Pilots strap a 170 g battery under the quadcopter's bottom plate, and in a crash it tries to slide. We want a grippy, slightly soft layer between them, fixed to the plate for good.

Datum: plate centre, y along the body. The plate is 38 mm wide at its waist and has two openings, 21 × 22 mm with 4 mm corners, centred at y = ±13. Countersunk screws with 6 mm heads sit at (±15.25, ±35.5); they must stay reachable for repairs. Four 4.5 mm holes at (±15.25, ±15.25) let a key through to the screws that hold the circuit boards; they are needed only until the pad is on. The pack is 34.4 mm wide and covers y = −46 to 29.

It gets dust, grass and a pack change every few minutes. 400 a year, and light.

A flat, soft shape comes cheapest from sheet: self-adhesive neoprene, 2 mm thick, cut in one stroke on a steel-rule die.

It is 37 mm wide, a little more than the pack and just inside the plate's waist, so the rubber reaches past both sides of the pack. At 62 mm long it ends at y = ±31, and the screw heads begin at 32.5, so a repair doesn't disturb it.

The two openings repeat those in the plate. Rubber over them would have nothing to stick to and would only add mass. The four key holes are small, and the pad covers them, so it is stuck on after the boards are screwed down. To reach those screws later, the plate comes off with its pad on. The outer corners are rounded to 3 mm.

The model, in CadQuery:

```python
"""Battery pad."""

import cadquery as cq

OPENING_W, OPENING_L, OPENING_Y, OPENING_R = 21, 22, 13, 4  # two openings lighten the bottom plate and its pad
GRIP_W, GRIP_L, GRIP_T, GRIP_R = 37, 62, 2, 3  # the pad ends short of the post screws

openings = (
    cq.Workplane("XY")
    .rarray(1, 2 * OPENING_Y, 1, 2)
    .box(OPENING_W, OPENING_L, GRIP_T, centered=(True, True, False))
    .edges("|Z")
    .fillet(OPENING_R)
)

pad = (
    cq.Workplane("XY")
    .box(GRIP_W, GRIP_L, GRIP_T, centered=(True, True, False))
    .edges("|Z")
    .fillet(GRIP_R)
    .cut(openings)
)

result = pad
```
